- A robot joint's motor leads have to pass a running toothed belt. This part keeps them off it.
- Datum: the belt-side face of the motor's 8 mm aluminium plate, with the driven pulley's axis as centre.
- The belt runs straight past, its outer side 21.9 mm from the centre.
- The leads cross 31 mm from the centre on that side, as a bundle of up to 6 mm.
- A cover plate lies from 24 to 31 mm above the datum. The leads must come out beyond it.
- Both plates can be bored to suit.
- Fixed in place, no load but the pull of the leads.
- 200 a year.

A loose bundle could swing into the belt, so the leads get a rigid tunnel. A drawn 6063-T6 tube of 12 x 1 mm is enough, sawn to length and tumbled to take off the burrs.

The outside diameter follows from the belt. With its centre at 31 mm, a 12 mm tube comes to 25 mm and stays 3 mm clear. Its 10 mm bore passes a 6 mm bundle easily.

The length of 38 mm is made up of 6 mm sunk and bonded into the motor plate and 32 mm standing free. That carries the tube through the cover plate and 1 mm beyond, so the leads never lie open beside the belt. A plastic bush can round the outer mouth.

The model, in FreeCAD:

```python
"""Lead tube. Its outer mouth lies at z = 0, which is 32 mm above the brief's datum; z points away from the motor plate."""

import FreeCAD as App
import Part
from FreeCAD import Vector

LEAD_TUBE = (12, 1, 38)


def rod(d, z0, z1):
    return Part.makeCylinder(d / 2, abs(z1 - z0), Vector(0, 0, min(z0, z1)))


def sleeve(d, wall, length):
    tube = rod(d, -length, 0)
    return tube.cut(rod(d - 2 * wall, -length, 0))


result = sleeve(*LEAD_TUBE)
Part.show(result)
```
